- Closes the front top of a small folding drone and holds the upper ends of both front arm hinges.
- Datum (mm): x from nose, y from centre, z from floor.
- Lower shell: rim at z 36.4, inner wall face at y ±23. It offers posts of 3.2 diameter, tops at z 35.3, at (43.6, ±11.4) and (52.3, ±12.4), and ledges at z 27.6 with screw holes at (26.5, ±19.5).
- Arm journals: 5.0 diameter, 2.0 tall, from z 36.4 at (46.6, ±19). Two motor leads rise through each and run inward.
- Flight board: underside z 38.2, from x 43 back, 14.5 to each side.
- Upper shell: seam from (36.5, ±15.2) to (56, ±18.4).
- Each journal pushes sideways with 2.5 N in flight, much more in a crash.
- Nose grille below: top z 37.4, 36.2 at the lamps, back to x 16.9.
- 0 to 40 °C; 200,000 a year.

The hinge load decides the inside of this cover. A 1.0 mm skin alone would flex at the sockets, so each socket grows out of a plate 1.5 mm thick with two ears, which sit over the lower shell's posts before and behind the hinge. The plate ends at z 37.9, 0.3 mm under the flight board.

The sockets are bored 5.2 mm for the 5.0 mm journals and are open toward the middle above their lower 2 mm, so that the leads can turn inward. Four lugs reach 1.4 mm below the rim, just inside the lower shell's walls, and pass side load into them.

Two long bosses reach down to the ledges near the nose and take screws from below, so no screw shows on top.

It is injection moulded in ABS. Everything draws straight up or down, so the tool needs no slides.

The part in CadQuery (millimetres):

```python
"""Nose cover."""

import cadquery as cq
from math import hypot, radians, tan

SIDES = (-1, 1)  # left, right
WALL = 1.0
STOUT = 1.2
DRAFT = 1.0
PILOT_D, CLEAR_D, SEAT_D, BOSS_D = 1.1, 1.6, 3.1, 3.2
PILOT_DEPTH = 5.0
SPLIT_Z = 36.4
LEDGE_Z = 27.6
NOSE_X = 2.6
SHOULDER_X = 16.9
WING_X = 51.5
SEAM_X = 36.5
SHOULDER_Y = 24
BROW_Z = 37.9
CANOPY = [(0, 39.3, 14.7, 38.5, 0.08), (8, 41.0, 14.8, 40.3, 0.26), (17, 42.4, 15.0, 41.6, 0.41), (27, 43.5, 15.2, 42.5, 0.51),
          (37, 44.2, 15.2, 43.1, 0.58), (48, 44.7, 14.8, 43.5, 0.61), (60, 44.9, 14.2, 43.7, 0.74), (72, 44.7, 13.7, 43.5, 0.88),
          (84, 44.0, 13.0, 42.9, 0.9), (96, 42.7, 12.4, 41.7, 0.8), (109, 40.9, 12.0, 40.0, 0.6), (123, 38.5, 11.8, 37.8, 0.4)]
CREASE_BLEND, EDGE_R = 0.8, 0.4  # how far the crease's blend reaches to each side; the round of the cover's top edge
SEAM = [(SEAM_X, 15.2), (56, 18.4)]  # between nose cover and upper shell
NOSE_HALF = [(NOSE_X, 14.8, 0.8), (SHOULDER_X, SHOULDER_Y, 1.2), (WING_X, SHOULDER_Y)]
NOSE_BULGE = 1.3
NOSE_SCREW = (26.5, 19.5)
HINGE_SCREWS, HINGE_POST_Z = [(43.6, 11.4), (52.3, 12.4)], 35.3  # they hold the nose cover's brackets, before and behind each front hinge
HINGE_SCREW_Z = HINGE_POST_Z + STOUT
FRONT_HINGE = (61.5, 3.7)
FRONT_ROTOR = (107.5, 28, 26.6)
FRONT_YAW = 175
JOURNAL_D = 5.0
JOURNAL_H = 2.0
PLAY = 0.2
SLOT_X = 30.8
FLIGHT_BOARD = (43, 87, 14.5, 38.2)


def outline(corners, z, inset=0.0):
    """The closed line at height z through corners (x, y) or (x, y, radius), moved inward by inset."""
    points = [cq.Vector(c[0], c[1], z) for c in corners]
    hand = 1 if sum(a.cross(b).z for a, b in zip(points, points[1:] + points[:1])) > 0 else -1
    ends, arcs = [], []
    for k, corner in enumerate(corners):
        before = (points[k] - points[k - 1]).normalized()
        after = (points[(k + 1) % len(points)] - points[k]).normalized()
        normals = [cq.Vector(-way.y, way.x, 0) * hand for way in (before, after)]
        point = points[k] + (normals[0] + normals[1]) * (inset / (1 + normals[0].dot(normals[1])))
        convex = 1 if before.cross(after).z * hand > 0 else -1
        radius = max(corner[2] - inset * convex, 0.2) if len(corner) > 2 else 0
        reach = radius * tan(before.getAngle(after) / 2)
        ends.append((point - before * reach, point + after * reach))
        arcs.append([cq.Edge.makeTangentArc(ends[-1][0], before, ends[-1][1])] if radius else [])
    return cq.Wire.assembleEdges(
        [edge for k in range(len(ends)) for edge in (cq.Edge.makeLine(ends[k - 1][1], ends[k][0]), *arcs[k])]
    )


def prism(corners, start, end, draft, inset=0.0):
    """The outline from height start to end; with draft it narrows toward end."""
    first = outline(corners, start, inset)
    last = outline(corners, end, inset + (end - start) * tan(radians(draft)))
    return cq.Workplane(obj=cq.Solid.makeLoft([first, last], True))


def post(at, d, start, end, draft=0.0):
    """A round post or hole, d across at start; with draft it narrows toward end."""
    base, height = cq.Vector(at[0], at[1], start), end - start
    if not draft:
        return cq.Workplane(obj=cq.Solid.makeCylinder(d / 2, height, base))
    return cq.Workplane(obj=cq.Solid.makeCone(d / 2, d / 2 - height * tan(radians(draft)), height, base))


def both(half):
    """A plan that is symmetric about y = 0, from its +y half."""
    return [*half, *[(x, -y, *r) for x, y, *r in reversed(half) if y]]


def pair(at):
    return [(at[0], side * at[1]) for side in SIDES]


def sided(corners, side):
    return [(x, side * y, *r) for x, y, *r in corners]


def hinge(side):
    """The place of a front arm's hinge."""
    x, y, z = FRONT_ROTOR
    frame = cq.Location(cq.Vector(x, side * y, z), cq.Vector(0, 0, 1), -side * FRONT_YAW)
    place = frame * cq.Location(cq.Vector(FRONT_HINGE[0], side * FRONT_HINGE[1], 0))
    return place.toTuple()[0][:2]


def canopy(depth=0.0):
    """All that lies under the body's top surface, or under the surface depth below it."""
    sections = []
    for x, crown, y, z, slope in CANOPY:
        y, z = y - depth * (hypot(1, slope) - 1) / slope, z - depth
        middle = cq.Vector(x, 0, crown - depth)
        top = cq.Edge.makeThreePointArc(cq.Vector(x, -y, z), middle, cq.Vector(x, y, z))
        trim = CREASE_BLEND / top.Length()
        top = cq.Edge.makeThreePointArc(top.positionAt(trim), middle, top.positionAt(1 - trim))
        facet = [(y + reach, z - slope * reach) for reach in (CREASE_BLEND / hypot(1, slope), 27 - y)]
        rim = [cq.Vector(x, side * across, level) for side in (1, -1) for across, level in [*facet, (27, 20)][::side]]
        lines = [cq.Edge.makeLine(a, b) for a, b in zip(rim, rim[1:])]
        blends = [
            cq.Edge.makeSpline([a.positionAt(1), b.positionAt(0)], [a.tangentAt(1), b.tangentAt(0)])
            for a, b in ((top, lines[0]), (lines[-1], top))
        ]
        sections.append(cq.Wire.assembleEdges([top, blends[0], *lines, blends[1]]))
    return cq.Workplane(obj=cq.Solid.makeLoft(sections))


def under_brow():
    """All that lies below the nose cover's rim."""
    rim = [(-20, BROW_Z), (NOSE_X, BROW_Z), (SHOULDER_X, SPLIT_Z), (140, SPLIT_Z), (140, 10), (-20, 10)]
    return cq.Workplane("XZ").polyline(rim).close().extrude(50, both=True)


NOSE_PLAN = both([(NOSE_X - NOSE_BULGE - 0.6, 0, 45), *NOSE_HALF, *reversed(SEAM)])
NOSE_ROOM = both([(NOSE_X - NOSE_BULGE - 0.6, 0, 45), *NOSE_HALF, (59.2, 14.4)])
EAR_D, BRACKET_X, BRACKET_Z = BOSS_D + 0.1 + 2 * 0.9, (41.2, 53.8), FLIGHT_BOARD[3] - 0.3


def y_on(line, x):
    """Where the line through two corners passes x."""
    (x0, y0), (x1, y1) = line
    return y0 + (y1 - y0) * (x - x0) / (x1 - x0)


def hinge_bracket(side):
    """The plate that ties a front hinge's socket to its two screws"""
    (front, rear), (x0, x1) = HINGE_SCREWS, BRACKET_X
    plan = [(x0, y_on(SEAM, x0) + 0.6), (x0 + 0.4, front[1]), front, rear, (x1, rear[1]), (x1, y_on(SEAM, x1) + 0.6)]
    return cq.Workplane("XY", origin=(0, 0, SPLIT_Z)).polyline(sided(plan, side)).close().extrude(BRACKET_Z - SPLIT_Z)


def make_nose_cover():
    cover = prism(NOSE_PLAN, SPLIT_Z, 46, DRAFT).intersect(canopy())
    cover = (
        cover.faces()
        .filter(lambda face: abs(face.normalAt().z) < 0.1 and face.Center().x < SEAM_X)
        .edges()
        .filter(lambda edge: edge.BoundingBox().zmin > SPLIT_Z + 0.1)
        .fillet(EDGE_R)
    )
    cover = cover.cut(prism(NOSE_ROOM, SPLIT_Z - 1, 46, DRAFT, WALL).intersect(canopy(WALL)))
    cover = cover.cut(under_brow())

    mid_roof, bore_roof = canopy(WALL / 2), canopy(WALL + 0.05)
    roofed = prism(NOSE_PLAN, SPLIT_Z, 46, DRAFT).intersect(mid_roof)
    for side in SIDES:  # sockets of the front arms' journals, open to the inside for the leads
        socket = hinge(side)
        web = [(x, y_on(SEAM, x) + out) for x, out in zip((*BRACKET_X, *BRACKET_X[::-1]), (-1, -1, STOUT, STOUT))]
        cover = (
            cover.union(post(socket, JOURNAL_D + PLAY + 2 * WALL, SPLIT_Z, 44, -DRAFT).intersect(roofed))
            .union(post(socket, JOURNAL_D + PLAY + 2 * WALL - 0.1, SPLIT_Z, SPLIT_Z + JOURNAL_H))
            .union(prism(sided(web, side), SPLIT_Z, 44, -0.6).intersect(roofed))
            .union(hinge_bracket(side))
        )
        for at in sided(HINGE_SCREWS, side):  # each ear sits over a post of the lower shell
            cover = (
                cover.union(post(at, EAR_D, HINGE_POST_Z - 0.6, BRACKET_Z))
                .cut(post(at, BOSS_D + 0.1, HINGE_POST_Z - 0.6, HINGE_POST_Z))
                .cut(post(at, CLEAR_D, HINGE_POST_Z, HINGE_SCREW_Z))
                .cut(post(at, SEAT_D, HINGE_SCREW_Z, BRACKET_Z))
            )
        cover = cover.cut(post(socket, JOURNAL_D + PLAY, SPLIT_Z, 44, 0.6).intersect(bore_roof))
        cover = cover.cut(post(socket, JOURNAL_D + PLAY + 0.6, SPLIT_Z, SPLIT_Z + 0.4, 45))

        y = SHOULDER_Y - WALL - 0.1  # lugs inside the lower shell's wall take the hinge's side load
        lug = [(y - 2, SPLIT_Z - 1.4), (y - 0.4, SPLIT_Z - 1.4), (y, SPLIT_Z - 0.8), (y, SPLIT_Z), (y + 0.5, SPLIT_Z), (y + 0.5, 44), (y - 2.1, 44)]
        for x in (SHOULDER_X + 2, SLOT_X - 1.5):
            blank = cq.Workplane("YZ", origin=(x, 0, 0)).polyline([(side * y, z) for y, z in lug]).close().extrude(STOUT)
            cover = cover.union(blank.intersect(mid_roof))

    for at in pair(NOSE_SCREW):
        cover = cover.union(post(at, BOSS_D, LEDGE_Z, 44, -0.6).intersect(mid_roof))
        # the hole for a thread-forming screw, with its lead-in
        cover = cover.cut(post(at, PILOT_D + 0.05, LEDGE_Z, LEDGE_Z + PILOT_DEPTH, 0.6))
        cover = cover.cut(post(at, PILOT_D + 0.5, LEDGE_Z, LEDGE_Z + 0.3, 45))
    return cover


result = make_nose_cover()
```
